This part grips a welding torch's round body and joins it to a bracket. Measure from the body's axis and the top of the gripped length, x toward the bracket. The body is 35.96 mm across for 36 mm, then steps out to 43 mm. On the x side, 32 mm down, a 4 mm pin stands 2 mm proud and must fix the torch's angle. The bracket is a 25 mm square bar, rising 22 degrees from x. Its side at y = 12.5 bolts on with two M6 screws, at x 35.0, 22.5 down, and x 46.8, 9.1 down; its 4.02 mm pin holes are at x 33.5, 10.7 down, and x 48.4, 20.9 down. A 5 mm water tube passes at x −27, y 12.1, and leans in to x −24.7 at the top. A knock brings 20 N m. The torch comes out for service; 1,500 a year.

The torch must come out and return to the same angle, so the grip is a slit ring with a key slot. It is milled from 6061-T6, with outline and bore cut in one set-up.

The ring's wall is 4.5 mm, thin enough to close across a 2 mm slit. Two M5 screws at 5 N m pull with 5 kN each. The 20 N m knock makes a couple of about 0.8 kN over two thirds of the 36 mm grip.

The key slot is 4.03 mm wide and open at the bottom, so the body slides in until its step meets the clamp.

On the bracket side an ear 17 mm thick takes the M6 threads and presses the two 4 mm pins. A 7 mm relief hole clears the inner corner, where a cutter's radius would hold the bar off its seat. A scallop of 4.5 mm radius makes room for the water tube.

The part in CadQuery (millimetres):

```python
"""Clamp."""

import math
import cadquery as cq

ARM_TILT = 22
CLOSE = 0.03
PIN_PRESS = 0.02
COARSE = {3: 0.5, 4: 0.7, 5: 0.8, 6: 1, 8: 1.25}
CLEAR = {4: 4.5, 5: 5.5, 6: 6.6}
COUNTERBORE = {4: 7.5, 5: 9, 6: 10.5}


def cone(d, to, angle):
    """Length of a cone of that included angle between two diameters."""
    return (d - to) / 2 / math.tan(math.radians(angle / 2))


def point(d, to=0):
    """Length of a 118 degree drill's point between two diameters."""
    return cone(d, to, 118)


CLAMP_BORE = 36
CLAMP_H = 36
KEY_D = 4
KEY_L = 8
CLAMP_D, CLAMP_CORNER, CLAMP_FILLET, CLAMP_LEAD_IN = 45, 2, 4.5, 0.6
ARM_W, SHOULDER_X, EAR_X, EAR_Y = 25, 25.5, 53.5, 29.5
LUG_X, LUG_Y, HEEL_X, HEEL_Y, SLIT_X, CLAMP_SLIT = -22, 28, 10, 37, -9, 2
RELIEF_D, RELIEF_AT = 7, (SHOULDER_X + 1.5, ARM_W / 2 - 1.5)
SCALLOP_R, SCALLOP_AT = 4.5, (-24, 12)  # room for a coolant tube
CLAMP_SCREW = 5
CLAMP_SCREW_Y = 22
CLAMP_SCREW_Z = (-9, -27)
CLAMP_SCREW_SINK, CLAMP_TAP, CLAMP_CORE_L = 5, 27, 30
KEY_SLOT_X, KEY_SLOT_H, KEY_SLOT_CORNER = 22, 7, 1.7
ARM_DROP = -30
ARM_SCREW = 6
ARM_SCREWS = [(24, -4), (40, 4)]
DOWEL_D = 4
ARM_DOWELS = [(27, 7.5), (37, -7.5)]
ARM_ON_CLAMP = cq.Location((0, 0, 0), (0, 1, 0), -ARM_TILT) * cq.Location((0, 0, ARM_DROP))


def on_ear(places):
    """The arm's places as x and z on the clamp."""
    points = [(ARM_ON_CLAMP * cq.Location((x, 0, z))).toTuple()[0] for x, z in places]
    return [(p[0], p[2]) for p in points]


EAR_SCREWS, EAR_DOWELS = on_ear(ARM_SCREWS), on_ear(ARM_DOWELS)


def upright_edges(body, places):
    """The upright edges nearest to the places."""
    edges = body.edges("|Z")
    return body.newObject([edges.edges(cq.selectors.NearestToPointSelector((x, y, -CLAMP_H / 2))).val() for x, y in places])


def clamp_body():
    corners = [(SHOULDER_X, -ARM_W / 2), (EAR_X, ARM_W / 2), (EAR_X, EAR_Y), (HEEL_X, HEEL_Y), (SLIT_X, HEEL_Y), (LUG_X, LUG_Y)]
    hollows = [(CLAMP_BORE / 2, -ARM_W / 2), (SHOULDER_X, ARM_W / 2), (HEEL_X, EAR_Y), (SLIT_X, LUG_Y)]
    arms = (
        cq.Workplane("XY")
        .polyline([(0, -ARM_W / 2), (SHOULDER_X, -ARM_W / 2), (SHOULDER_X, ARM_W / 2), (EAR_X, ARM_W / 2), (EAR_X, EAR_Y), (HEEL_X, EAR_Y),
                   (HEEL_X, HEEL_Y), (SLIT_X, HEEL_Y), (SLIT_X, LUG_Y), (LUG_X, LUG_Y), (LUG_X, SCALLOP_AT[1]), (0, 0)])
        .close()
        .extrude(-CLAMP_H)
    )
    scallop = cq.Workplane("XY").center(*SCALLOP_AT).circle(SCALLOP_R).extrude(-CLAMP_H)
    body = cq.Workplane("XY").circle(CLAMP_D / 2).extrude(-CLAMP_H).union(arms).cut(scallop)
    body = upright_edges(body, corners).fillet(CLAMP_CORNER)
    return upright_edges(body, hollows).fillet(CLAMP_FILLET)


def clamp_bore():
    r, lead = CLAMP_BORE / 2, CLAMP_LEAD_IN
    return (
        cq.Workplane("XZ")
        .polyline([(0, 0), (r + lead, 0), (r, -lead), (r, lead - CLAMP_H), (r + lead, -CLAMP_H), (0, -CLAMP_H)])
        .close()
        .revolve(360, (0, 0), (0, 1))
    )


def key_slot():
    length = KEY_L + KEY_D
    return (
        cq.Workplane("XY", origin=(KEY_SLOT_X - length / 2, 0, -CLAMP_H))
        .rect(length, KEY_D + CLOSE)
        .extrude(KEY_SLOT_H)
        .edges("|Z")
        .fillet(KEY_SLOT_CORNER)
    )


def screw_hole(z):
    """Counterbore, clearance, thread and core with its drill point, in from the lug."""
    head, clear = COUNTERBORE[CLAMP_SCREW] / 2, CLEAR[CLAMP_SCREW] / 2
    thread, core = CLAMP_SCREW / 2, (CLAMP_SCREW - COARSE[CLAMP_SCREW]) / 2
    return (
        cq.Workplane("XY", origin=(LUG_X, CLAMP_SCREW_Y, z))
        .polyline([(0, 0), (0, head), (CLAMP_SCREW_SINK, head), (CLAMP_SCREW_SINK, clear), (SLIT_X - LUG_X, clear), (SLIT_X - LUG_X, thread),
                   (CLAMP_TAP, thread), (CLAMP_TAP, core), (CLAMP_CORE_L, core), (CLAMP_CORE_L + point(2 * core), 0)])
        .close()
        .revolve(360, (0, 0), (1, 0))
    )


clamp = clamp_body().cut(clamp_bore()).cut(key_slot())
clamp = clamp.cut(cq.Workplane("XY").center(*RELIEF_AT).circle(RELIEF_D / 2).extrude(-CLAMP_H))
clamp = clamp.cut(
    cq.Workplane("XY", origin=(SLIT_X - CLAMP_SLIT, 0, -CLAMP_H)).box(CLAMP_SLIT, HEEL_Y, CLAMP_H, centered=False)
)
for z in CLAMP_SCREW_Z:
    clamp = clamp.cut(screw_hole(z))
for places, d in ((EAR_SCREWS, ARM_SCREW), (EAR_DOWELS, DOWEL_D - PIN_PRESS)):
    clamp = clamp.cut(
        cq.Workplane("XZ", origin=(0, EAR_Y, 0)).pushPoints(places).circle(d / 2).extrude(EAR_Y - ARM_W / 2)
    )

result = clamp
```
